This is one CEE 7/3 outlet of a power strip, for plugs 36.8 mm across with flats 32 apart and 4.8 x 19 pins at 19 centres, on a line at 45 degrees to the row, and for Europlugs 35.3 wide. From the front and the outlet's centre, it slides at 43 pitch into a metal channel with a 39.2 mouth, lips 1.2 thick, a track 42 high down to 3.2, walls 20.7 out, rests 19.3 deep at 17 to 19 out, and grooves at 19 to 20.7 out, 20.9 deep, by which it must draw the far wall along under 100 N sideways; plugs push with 150 N. Behind it lie a 5.3 wide earth bar on the row's centreline, a 4.5 wide U spring square to the pins, with noses 14.5 out and tips that may move to 21, and a live-parts block 25.4 wide with barbs 6.6 x 0.75 that catch at 23.1; 400,000 a year.

The piece touches nothing live and is always on show, so ABS V0 will do, injection moulded. Front and back come from the two mould halves, and two slides open the snap windows.

The well is 38.4 mm across and 17.5 deep. Flats 33 apart line the plug up, and a 5.5 mm groove in each takes a Europlug's ends, with a flare to 8.2 to lead them in. The floor is 1.6 thick, so the back lies at 19.1, just ahead of the rests.

Slots 6 mm wide let the spring's noses in from behind, and their back walls, 21.1 out, stop the tips. A live pin would pass under 2 mm from the earth bar, so a chamber 4.4 high stands round each pin hole.

Two hooks, 13.5 long and 1 thick, enter the channel's grooves. They meet the groove's side after 0.2 mm, before the flange's 0.3 of play is used up. Two loops with 7 mm windows take the barbs.

The part in FreeCAD (millimetres):

```python
"""Socket. Face and well; it touches nothing live."""

import FreeCAD as App
import Part
from FreeCAD import Vector
from math import cos, radians, sin, tan

SIDE = 44
ALU_WALL = 1.3
RAIL_W = 1.7
MID = SIDE / 2
RAIL_Y = MID - ALU_WALL - RAIL_W
PITCH = 43
FACE_H, FACE_T, SEAM = 38.6, 2.5, 0.3
FLANGE_H, REBATE, LEAD_IN = 41.4, 1.4, 0.8  # what runs behind the lips
PLAY = 0.1  # each module is so much shorter than its place
DRAFT, ROOT_R = 0.6, 0.5  # of all mouldings
TURN = 45
WELL_D, WELL_DEEP = 38.4, 17.5
PIN_HOLE, PINS_APART = 5.5, 19
FLATS, FLAT_L, GROOVE, GROOVE_MOUTH = 33, 22, 5.5, 8.2  # the grooves flare for the ends of a Europlug, EN 50075
RIM_GAP = 11  # so far the well runs out to each lip, which is its rim there
EARTH_SLOT, EARTH_SLOT_R = 6, 14  # lets each spring nose into the well
EARTH_STOP_R = 21.1  # the slot's back wall stops the spring's tip short of a set
WELL_WALL, FLOOR_T = 1.2, 1.6
HOOK_L, HOOK_T, HOOK_H, HOOK_PLAY = 14, 1, 1.4, 0.2  # hooks tie the housing's walls together
CHAMBER, CHAMBER_OUT, CHAMBER_H = (7.4, 5.6), (10.2, 7.7), 4.4  # round each pin
LOOP_Y, LOOP_W, LOOP_T, LOOP_H = 12.8, 12, 1.3, 6.3  # snap loops for the carrier
WINDOW_W, WINDOW_H, SNAP_PLAY = 7, 2.85, 0.25
GUIDE, GUIDE_AT, GUIDE_PLAY = (1.1, 3, 1.4), 9.5, 0.2  # ribs beside the earth spring's base
SEAT = WELL_DEEP + FLOOR_T
CUP_R = WELL_D / 2 + WELL_WALL
PIN_X, PIN_Y = PINS_APART / 2 * cos(radians(TURN)), PINS_APART / 2 * sin(radians(TURN))
PINS = [(PIN_X, -PIN_Y), (-PIN_X, PIN_Y)]  # line, neutral
SPRING_W = 4.5
BARB_Z = 23.1
ORIGIN, AXIS = Vector(0, 0, 0), Vector(0, 0, 1)


def turned(shape):
    """The shape turned so that its x runs through the pin holes."""
    return shape.rotated(ORIGIN, AXIS, -TURN)


def in_quarters(shape):
    """The shape and its mirror images in the other three quarters."""
    pair = [shape, shape.mirror(ORIGIN, Vector(0, 1, 0))]
    return pair + [half.mirror(ORIGIN, Vector(1, 0, 0)) for half in pair]


def polygon_face(points):
    return Part.Face(Part.makePolygon(points + points[:1]))


def lean(height):
    """How far a drafted wall leans in over its height."""
    return abs(height) * tan(radians(DRAFT))


def block(length, width, height, z, x=0, y=0):
    """A box centred on x, y that stands on z."""
    return Part.makeBox(length, width, height, Vector(x - length / 2, y - width / 2, z))


def drafted(outline, height, z):
    """A prism that narrows away from z; its convex outline runs anticlockwise."""
    start = [Vector(x, y, z) for x, y in outline]
    end = []
    for i, point in enumerate(start):
        a = (point - start[i - 1]).normalize()
        b = (start(i + 1) if callable(start) else start[(i + 1) % len(start)]) - point
        b.normalize()
        inward = Vector(-a.y - b.y, a.x + b.x, 0) * (lean(height) / (1 + a.dot(b)))
        end.append(point + inward + Vector(0, 0, height))
    faces = [polygon_face(start), polygon_face(end)]
    for i in range(len(start)):
        faces.append(polygon_face([start[i - 1], start[i], end[i], end[i - 1]]))
    return Part.makeSolid(Part.makeShell(faces))


def drafted_block(length, width, height, z, x=0, y=0):
    """A drafted box centred on x, y; a negative height runs down from z."""
    dx, dy = length / 2, width / 2
    outline = [(x - dx, y - dy), (x + dx, y - dy), (x + dx, y + dy), (x - dx, y + dy)]
    return drafted(outline, height, z)


def drafted_disc(radius, height, z):
    """A drafted disc, its seam turned to where the flats cut it away."""
    disc = Part.makeCone(radius, radius - lean(height), height, Vector(0, 0, z))
    return disc.rotated(ORIGIN, AXIS, 18)


def face_plate(length, thickness):
    """A module's face, rebated for the lips; its chamfered ends make the seams."""
    plate = block(length - PLAY, FACE_H, REBATE, 0)
    ends = [e for e in plate.Edges if e.BoundBox.ZMax < 0.01 and e.BoundBox.XLength < 0.01]
    plate = plate.makeChamfer(SEAM, ends)
    flange = block(length - PLAY, FLANGE_H, thickness - REBATE, REBATE)
    corners = [e for e in flange.Edges if e.BoundBox.ZLength > 0.1]
    return plate.fuse(flange.makeChamfer(LEAD_IN, corners))


def guide_flats():
    near, far, groove, mouth = FLATS / 2, MID, GROOVE / 2, GROOVE_MOUTH / 2
    flat = drafted(
        [(near, mouth), (near + mouth - groove, groove), (far, groove), (far, FLAT_L / 2), (near, FLAT_L / 2)],
        -WELL_DEEP,
        WELL_DEEP,
    )
    flat = flat.makeChamfer(LEAD_IN, [e for e in flat.Edges if e.BoundBox.ZMax < 0.01])
    return in_quarters(flat)


def well():
    """The room for a plug: recess, guide flats with their grooves, and pin holes."""
    room = drafted_disc(WELL_D / 2, WELL_DEEP, 0).cut(guide_flats())
    root = [e for e in room.Edges if e.BoundBox.ZMin > WELL_DEEP - 0.01]
    room = turned(room.makeFillet(ROOT_R, root))
    holes = [Part.makeCylinder(PIN_HOLE / 2, FLOOR_T, Vector(x, y, WELL_DEEP)) for x, y in PINS]
    return room.fuse(holes)


def cup_notch(x, y):
    """What the cup leaves free between a flat and a groove, from the corner x, y outward."""
    height = SEAT - FACE_T
    inset = lean(height)
    beside_flat = polygon_face([
        Vector(x, y, FACE_T), Vector(x - inset, y, SEAT), Vector(MID, y, SEAT), Vector(MID, y, FACE_T)
    ]).extrude(Vector(0, MID, 0))
    beside_groove = polygon_face([
        Vector(x, y, FACE_T), Vector(x, y - inset, SEAT), Vector(x, MID, SEAT), Vector(x, MID, FACE_T)
    ]).extrude(Vector(MID, 0, 0))
    corner = Part.makeCone(0, inset, height, Vector(x, y, FACE_T), AXIS, 90)
    corner = corner.rotated(Vector(x, y, 0), AXIS, 180)
    return beside_flat.fuse([beside_groove, corner])


def hook(y):
    end, r = (HOOK_L - 0.5 - HOOK_T) / 2, HOOK_T / 2
    a, b = Vector(-end, y - r, SEAT), Vector(end, y - r, SEAT)
    c, d = Vector(end, y + r, SEAT), Vector(-end, y + r, SEAT)
    outline = Part.Wire([
        Part.LineSegment(a, b).toShape(),
        Part.Arc(b, Vector(end + r, y, SEAT), c).toShape(),
        Part.LineSegment(c, d).toShape(),
        Part.Arc(d, Vector(-end - r, y, SEAT), a).toShape(),
    ])
    return Part.Face(outline).extrude(Vector(0, 0, HOOK_H))


def snap_window(reach):
    """The window of one snap loop, from the loop's inner face outward."""
    corner = Vector(-WINDOW_W / 2, LOOP_Y, BARB_Z + SNAP_PLAY - WINDOW_H)
    return Part.makeBox(WINDOW_W, reach, WINDOW_H, corner)


walls = 2 * WELL_WALL + 0.3  # what both drafts leave
socket = face_plate(PITCH, FACE_T).cut(block(RIM_GAP, SIDE, REBATE, 0))

# the cup follows the flats and grooves
notch = cup_notch((FLATS + walls) / 2, (GROOVE_MOUTH + walls / 2) / 2)
cup = drafted_disc(CUP_R, SEAT - FACE_T, FACE_T).cut(in_quarters(notch))
socket = socket.fuse(turned(cup))

# walls round the earth slots
socket = socket.fuse(
    turned(drafted_block(EARTH_SLOT + walls, 2 * EARTH_STOP_R + walls, SEAT - FACE_T, FACE_T))
)

# pads under the hooks
socket = socket.fuse(drafted_block(HOOK_L, 2 * CUP_R + 0.1, SEAT - FACE_T, FACE_T))

# hooks, with round ends to lead them in
hook_y = RAIL_Y + HOOK_PLAY + HOOK_T / 2
socket = socket.fuse([hook(-hook_y), hook(hook_y)])

# chambers shield the pins from the earth bar
socket = socket.fuse([drafted_block(*CHAMBER_OUT, CHAMBER_H, SEAT, x, y) for x, y in PINS])
flare = 2 * lean(CHAMBER_H)  # the chambers widen to their mouths
socket = socket.cut([
    drafted_block(CHAMBER[0] + flare, CHAMBER[1] + flare, -CHAMBER_H, SEAT + CHAMBER_H, x, y)
    for x, y in PINS
])

# snap loops and their windows
loop_y = LOOP_Y + LOOP_T / 2
socket = socket.fuse([drafted_block(LOOP_W, LOOP_T, LOOP_H, SEAT, 0, y) for y in (-loop_y, loop_y)])
window = snap_window(2 * LOOP_T)
socket = socket.cut([window, window.rotated(ORIGIN, AXIS, 180)])

guide_x = (SPRING_W + 2 * GUIDE_PLAY + GUIDE[0]) / 2
socket = socket.fuse([
    turned(block(*GUIDE, SEAT, x, y))
    for x in (-guide_x, guide_x)
    for y in (-GUIDE_AT, GUIDE_AT)
])

# the earth spring comes in from behind
slot_y = (EARTH_SLOT_R + EARTH_STOP_R) / 2
socket = socket.cut([
    turned(drafted_block(EARTH_SLOT, EARTH_STOP_R - EARTH_SLOT_R, FACE_T - SEAT, SEAT, 0, y))
    for y in (-slot_y, slot_y)
])
socket = socket.cut(well())

result = socket.removeSplitter()
Part.show(result)
```
